A switch cabinet of about 60 kg stands at the rear of a farm machine, and this part is the floor that carries it between two frame rails, 60 times a year. The rails' inner faces are 836 mm apart and their tops are level with the cabinet's underside; an 8 mm cross wall ends 10 mm lower, and from its front face, going rearward, the cabinet's four M10 bolts come down at 168 and 308 mm, 330 mm each side of the middle, and an M6 post for the door stay at 278 mm, 60 mm left of it. The rails run back to 374 mm, bumps reach 2.5 g, and mud from the wheels makes the underside a poor place for nuts.

60 kg at 2.5 g is 1.5 kN. As a strip carried by the rails alone, 836 mm long and 358 mm deep, a 10 mm plate sees 157 N m and 26 MPa, and sags under 2 mm. The cross wall supports its front edge as well.

The bolts set the thickness. With 10 mm of S355, an M10 thread engages over its full diameter, so the cabinet is bolted down from inside and nothing has to be held from below. The M6 hole for the stay's post is tapped in the same way.

The plate fills the 10 mm over the cross wall, which leaves its top level with the rails, and it is welded to all three. It is a plain rectangle, laser-cut, tapped and powder coated with the frame.

CAD program (build123d, mm):

```python
"""Shelf. x runs to the right from the middle, y forward from the rear edge, z up from the top face; the cross wall's front face is at y = 358.
SHELF_Y, CABINET_BOLTS and STAY_POST_AT count y from a line 30 mm behind the rear edge."""

from build123d import *

Z = Vector(0, 0, 1)
SIDES = (1, -1)  # right, left
RAIL_X = 438
POST = 40
SHELF_T, SHELF_Y = 10, (30, 388)
CABINET_BOLTS = [(s * 330, y) for s in SIDES for y in (80, 220)]
STAY_POST_AT = (-60, 110)


def boss(d, points, way, length, mode=Mode.ADD):
    with Locations(*[Plane(p, z_dir=way) for p in points]):
        Cylinder(d / 2, length, align=(Align.CENTER, Align.CENTER, Align.MIN), mode=mode)


def drill(d, points, way, depth):
    boss(d, points, way, depth, Mode.SUBTRACT)


def block(xs, ys, zs, mode=Mode.ADD):
    with Locations((sum(xs) / 2, sum(ys) / 2, sum(zs) / 2)):
        Box(*(abs(b - a) for a, b in (xs, ys, zs)), mode=mode)


def about(half):
    return -half, half


with BuildPart() as part:
    block(about(RAIL_X - POST / 2), (0, SHELF_Y[1] - SHELF_Y[0]), (-SHELF_T, 0))
    drill(10, [(x, y - SHELF_Y[0], 0) for x, y in CABINET_BOLTS], -Z, SHELF_T)
    drill(6, [(STAY_POST_AT[0], STAY_POST_AT[1] - SHELF_Y[0], 0)], -Z, SHELF_T)

result = part.part
```
